A numbering stamp needs a front cover that hides its moving head and carries a 36 by 21 mm label centred at z 56.5; it sees only handling, and 60,000 are made a year. Measured from the floor on the stamp's centre line, with y to the back, it fits an arched frame 80 mm wide and 79.5 mm high, whose front face lies at y -12 and takes M2.5 screws at z 76.5 and at x ±37, z 37.5. The head behind it reaches y -18.9 over x ±26 and travels down from z 55.7, while an inking arm swings out below z 42 between x ±34 and needs an open front there.

The cover must bulge over the head yet stay light, so it is drawn from 0.6 mm DC01 steel and chromed. Drawing asks for sloping walls and round edges: the raised panel stands 8 mm proud with walls at 25°.

Its inside lies at y -20, or -19.6 behind the label's recess, which leaves 0.7 mm to the head. The recess is 0.4 mm deep, so the label's edges are sheltered from fingers. The top edge sets the panel's height (`PANEL_TOP`), z 72.5: with the panel 2 mm lower, the recess would run out into its rounded edge at z 66.7, and the label, which reaches z 67, would overhang by 0.3 mm and could be picked off. At z 72.5 the recess has a top wall about 0.35 mm high, and the panel's foot still leaves 0.3 mm to the head of the top screw.

A rim laps 2 mm over the frame's edge, with 0.3 mm of room around it. In the middle the cover ends at z 43, above the swinging arm. Two side strips run on down to z 31.5 to reach the lower screws. The 2.9 mm screw holes are pierced after drawing, so the draw can't pull them out of place.

CAD program (FreeCAD, mm):

```python
"""Cover."""

from math import cos, radians, tan
import FreeCAD as App
import Part
from FreeCAD import Vector

FRAME_X, LEG_X, FRAME_Y, FRAME_TOP = 40, 33.5, 12, 79.5  # outer and inner half width, half depth, height
CROWN = 1.5
CORNER = 11
SHOULDER_X = 38.8
FRAME_EDGE = 1.5
DRAFT = 2
SEAT_TOP = 50
FOOT_X = 42
COLLAR_TOP = 82
COVER_SCREWS = [(0, 76.5), (-37, 37.5), (37, 37.5)]  # x, z
COVER_HOLE_D = 2.9
COVER_T, COVER_FOOT, COVER_LIP, RIM = 0.6, 31.5, 43, 2
PANEL_X, PANEL_TOP, PANEL_H, PANEL_SLOPE = 32.6, 72.5, 8, 25
LABEL_W = 36
LABEL_H = 21
LABEL_Z = 56.5
RECESS = 0.4


def bends(corners):
    """Each corner's point, the directions into and out of it, and its radius (0 if sharp)."""
    points = [Vector(c[0], 0, c[1]) for c in corners]
    for i, point in enumerate(points):
        into = (point - points[i - 1]).normalize()
        out = (points[(i + 1) % len(points)] - point).normalize()
        yield point, into, out, corners[i][2] if len(corners[i]) == 3 else 0


def outline(corners, y):
    """A front view polygon at y; a third number rounds that corner."""
    stops = []
    for point, into, out, radius in bends(corners):
        if radius:
            half = into.getAngle(out) / 2
            reach = radius * tan(half)
            middle = point + (out - into).normalize() * (radius / cos(half) - radius)
            stops.append((point - into * reach, middle, point + out * reach))
        else:
            stops.append((point,))
    edges = []
    for stop, following in zip(stops, stops[1:] + stops[:1]):
        if len(stop) == 3:
            edges.append(Part.Arc(*stop).toShape())
        edges.append(Part.LineSegment(stop[-1], following[0]).toShape())
    return Part.Wire(edges).translated(Vector(0, y, 0))


def inset(corners, distance):
    """The corners of a counterclockwise outline, moved inward."""
    moved = []
    front = Vector(0, -1, 0)
    for point, into, out, radius in bends(corners):
        n1, n2 = front.cross(into), front.cross(out)
        p = point + (n1 + n2) * (distance / (1 + n1.dot(n2)))
        moved.append((p.x, p.z, radius - distance) if radius else (p.x, p.z))
    return moved


def symmetric(*corners):
    """An outline's corners from its right half."""
    return [*corners, *[(-c[0], *c[1:]) for c in reversed(corners)]]


def arch(grow, bottom):
    """The corners of the frame's outline in front view."""
    side = [(FRAME_X + grow, bottom), (FRAME_X + grow, SEAT_TOP - 5, 200 + grow), (SHOULDER_X + grow, FRAME_TOP - CROWN + grow, CORNER + grow)]
    return [*side, (0, FRAME_TOP + grow, 150 + grow), *[(-c[0], *c[1:]) for c in reversed(side)]]


def drafted(corners, start, height, draft):
    """A front view outline raised from y = -start, with sloping sides."""
    narrowed = inset(corners, height * tan(radians(draft)))
    return Part.makeLoft([outline(corners, -start), outline(narrowed, -start - height)], True)


def front_face(shape):
    """The face farthest to the front."""
    return min(shape.Faces, key=lambda f: f.CenterOfMass.y)


def but_lowest(edges):
    """All the edges except the lowest one."""
    return sorted(edges, key=lambda e: e.CenterOfMass.z)[1:]


def cover_form(skin):
    """The solid that lies under the cover (skin = 0), or under its outer face (skin = COVER_T)."""
    lean = tan(radians(PANEL_SLOPE))
    grow = skin / cos(radians(PANEL_SLOPE)) - skin * lean
    front = FRAME_Y + skin
    form = drafted(arch(0.3 + skin, 0), 0, front, DRAFT)
    form = form.makeFillet(FRAME_EDGE + skin, but_lowest(front_face(form).Edges))

    panel = symmetric((PANEL_X + grow, 10), (PANEL_X + grow, PANEL_TOP + grow, 8 + grow))
    form = form.fuse(drafted(panel, front, PANEL_H, PANEL_SLOPE))
    ledge = min(form.Faces, key=lambda f: abs(f.CenterOfMass.y + front))
    foot = [w for w in ledge.Wires if not w.isSame(ledge.OuterWire)][0]
    form = form.makeFillet(1.9 - skin, but_lowest(foot.Edges))
    form = form.makeFillet(2.4 + skin, but_lowest(front_face(form).Edges))

    x, z, radius = (LABEL_W + 1.2 - skin) / 2, (LABEL_H + 1.2 - skin) / 2, 2.1 - skin / 2
    label = symmetric((x, LABEL_Z - z, radius), (x, LABEL_Z + z, radius))
    return form.cut(drafted(label, front + PANEL_H - RECESS, RECESS, -50))


rim_y = RIM - FRAME_Y
corners = symmetric((LEG_X + 1.3, COVER_LIP, 1), (LEG_X + 1.3, COVER_FOOT, 1), (FOOT_X, COVER_FOOT), (FOOT_X, COLLAR_TOP))
area = Part.Face(outline(corners, rim_y)).extrude(Vector(0, -2 * PANEL_H, 0))
for x, z in COVER_SCREWS:
    area = area.cut(Part.makeCylinder(COVER_HOLE_D / 2, 2 * PANEL_H, Vector(x, rim_y, z), Vector(0, -1, 0)))

cover = cover_form(COVER_T).cut(cover_form(0)).common(area).removeSplitter()

result = cover
Part.show(result)
```
